An RC servo's lower cover shuts in the control board, takes the heat of its power switches and anchors the case screws. Depths are in mm below its joint with the layer above.

Requirements:
- Follow that layer's outline, 40.8 × 21 with bowed ends, and pass a 41.5 × 21.5 opening.
- Receive its round-ended lip, 38.66 × 18.56 and 0.9 deep, with a seal ring of 0.5 cord.
- Clear the motor's 5 mm tail, which reaches 5.0 deep, 6.9 from the middle on the side away from the lead.
- Clear the board, underside at 4.1, with its switches facing down onto a 0.5 heat pad, which has a 6 mm hole round the motor's tail.
- Hold four M1.6 screws on 35 × 16.6, whose tips reach 3.3.
- Trap a rubber grommet at one end: waist 7.0 wide and 4.0 high when free, to be squeezed by about a tenth.
- Underside no deeper than 7.5.
- Keep out dust and splashes.
- 1,500 a year.

Heat and fine threads both point to aluminium, and 1,500 a year doesn't pay for a casting die. It is a tray milled from 6061 bar.

The tray is 6.0 mm deep outside with a 0.7 mm floor. That leaves 0.3 mm under the motor's tail and stays well inside the depth limit. The floor is flat so that the heat pad lies fully on it.

The room is 38.7 × 18.6 mm with round ends, a close fit on the lip. The walls are 1.2 mm at the sides and 1.05 mm at the ends, while the corners stay solid for the screws. Each is tapped 3.9 mm deep, so the screw holds over 3.3 mm, two diameters, without reaching the end of the thread.

A notch 6.2 mm wide and 3.6 mm high squeezes the grommet by a tenth each way. It is open at the top, so the grommet drops in with the lead already through it. A 0.65 mm chamfer inside the rim makes the seal ring's groove.

CAD program (build123d, mm):

```python
"""Bottom case. Heights run up from the middle of the underside; the joint with the layer above is at z = 6, and the lead leaves at +X."""

from build123d import *

LENGTH = 40.8
WIDTH = 21
BOW_R, CORNER_R = 50, 0.8
LOW_SEAM = 6
SEAM_BREAK, FOOT_BREAK = 0.15, 0.4
SCREW_PITCH = (35, 16.6)
SCREW_D = 1.6
CASE_TAP_DEPTH, CASE_DRILL_DEPTH = 3.9, 4.5
ROOM_L = 38.7
ROOM_W = 18.6
SEAL_GROOVE = 0.65
FLOOR = 0.7
BOARD_END = 17.6
NOTCH_W, NOTCH_Z = 6.2, 2.4
PITCH = {1.6: 0.35, 3: 0.5}  # metric coarse threads
HANG = (Align.CENTER, Align.CENTER, Align.MAX)
SCREWS = [(sx * SCREW_PITCH[0] / 2, sy * SCREW_PITCH[1] / 2) for sx in (-1, 1) for sy in (-1, 1)]


def level(z):
    return Plane.XY.offset(z)


def bowed(length, bow_r, corner_r):
    """Straight sides and bowed ends."""
    with BuildSketch() as plan:
        Rectangle(length + 1, WIDTH)
        for side in (-1, 1):
            with Locations((side * (length / 2 - bow_r), 0)):
                Circle(bow_r, mode=Mode.INTERSECT)
        fillet([v for v in plan.vertices() if abs(v.Y) > 1], corner_r)
    return plan.sketch


def case_plan():
    return bowed(LENGTH, BOW_R, CORNER_R)


def room_plan(inset=0):
    with BuildSketch() as plan:
        SlotOverall(ROOM_L - 2 * inset, ROOM_W - 2 * inset)
    return plan.sketch


def band(x0, x1, width):
    with BuildSketch() as plan:
        with Locations(((x0 + x1) / 2, 0)):
            Rectangle(x1 - x0, width)
    return plan.sketch


def tapped(x, y, d, z, way, thread_depth, drill_depth):
    """A blind tapped hole that opens at z, upward (1) or downward (-1)."""
    core = d - PITCH[d]
    with Locations(Location((x, y, z), (90 - 90 * way, 0, 0))):
        Cylinder(d / 2, thread_depth, align=HANG, mode=Mode.SUBTRACT)
        Cylinder(core / 2, drill_depth, align=HANG, mode=Mode.SUBTRACT)
        with Locations((0, 0, -drill_depth)):
            Cone(0, core / 2, 0.3 * core, align=HANG, mode=Mode.SUBTRACT)


def rim_edges(part, z, inner=False):
    face = part.faces().filter_by(Plane.XY).filter_by(lambda f: abs(f.center().Z - z) < 1e-4).sort_by(SortBy.AREA)[-1]
    return max(face.inner_wires(), key=lambda w: w.length).edges() if inner else face.outer_wire().edges()


with BuildPart() as case:
    extrude(case_plan(), LOW_SEAM)
    chamfer(rim_edges(case, 0), FOOT_BREAK)
    chamfer(rim_edges(case, LOW_SEAM), SEAM_BREAK)
    extrude(level(FLOOR) * room_plan(), LOW_SEAM - FLOOR, mode=Mode.SUBTRACT)
    chamfer(rim_edges(case, LOW_SEAM, inner=True), SEAL_GROOVE)
    extrude(level(NOTCH_Z) * band(BOARD_END, LENGTH, NOTCH_W), LOW_SEAM, mode=Mode.SUBTRACT)
    for x, y in SCREWS:
        tapped(x, y, SCREW_D, LOW_SEAM, 1, CASE_TAP_DEPTH, CASE_DRILL_DEPTH)

result = case.part
```
